To fold a drone's arm, the user pulls a sprung cross pin 6.5 mm along a slot with two fingers, one at each end of the pin. Please design the grip for a pin end. Eight go on each aircraft, 1,600 a year.

The pin is 4.4 mm across. Its flat end stands 0.3 mm proud of the bracket's cheek and has an M2.5 thread, 6 mm of it usable. The grip must slide along the cheek without rubbing. A deck passes 10.2 mm above the pin's axis. The spring pulls back with at most 6 N, shared by both grips. They are used outdoors, sometimes with cold hands, and the user must find them at a glance.

Six newtons over two fingers is little, so grip and visibility decide the shape. It is a small spool turned from 6061 bar and anodised red.

It is 9.4 mm across and 8 mm long, which leaves 5.5 mm up to the deck. Between two rims the waist narrows to 7.2 mm, with 45° flanks, so a fingertip settles behind the outer rim and doesn't slip off.

The flat inner face seats on the pin's end, and the pin's 0.3 mm of projection keeps it off the cheek. An M2.5 × 10 cap screw holds it, bought with a nylon patch on its thread because the rotors' vibration would work a plain one loose. The screw's head sits in a 5.2 mm counterbore, 3 mm deep, so it ends half a millimetre below the face. The 5 mm floor beneath leaves 5 mm of screw in the pin's thread.

CAD program (CadQuery, mm):

```python
"""Lock knob."""

import cadquery as cq

BOLT_HOLE = 2.6
KNOB_D, KNOB_LONG, KNOB_WAIST, KNOB_RIM, KNOB_BORE, KNOB_FLOOR = 9.4, 8, 7.2, 1.6, 5.2, 5
LEAD_IN = 0.4


def turned(corners):
    """A half section (radius, z), to be revolved about Z."""
    return cq.Workplane("XZ").polyline(corners).close()


def knob_section():
    rim, waist = KNOB_D / 2, KNOB_WAIST / 2
    return [(rim, 0), (rim, KNOB_RIM), (waist, KNOB_RIM + rim - waist), (waist, KNOB_LONG - KNOB_RIM - rim + waist), (rim, KNOB_LONG - KNOB_RIM),
            (rim, KNOB_LONG - LEAD_IN), (rim - LEAD_IN, KNOB_LONG)]


knob = (
    turned([(0, 0), *knob_section(), (0, KNOB_LONG)])
    .revolve(360, (0, 0, 0), (0, 1, 0))
    .faces(">Z")
    .workplane()
    .cboreHole(BOLT_HOLE, KNOB_BORE, KNOB_LONG - KNOB_FLOOR)
)

result = knob
```
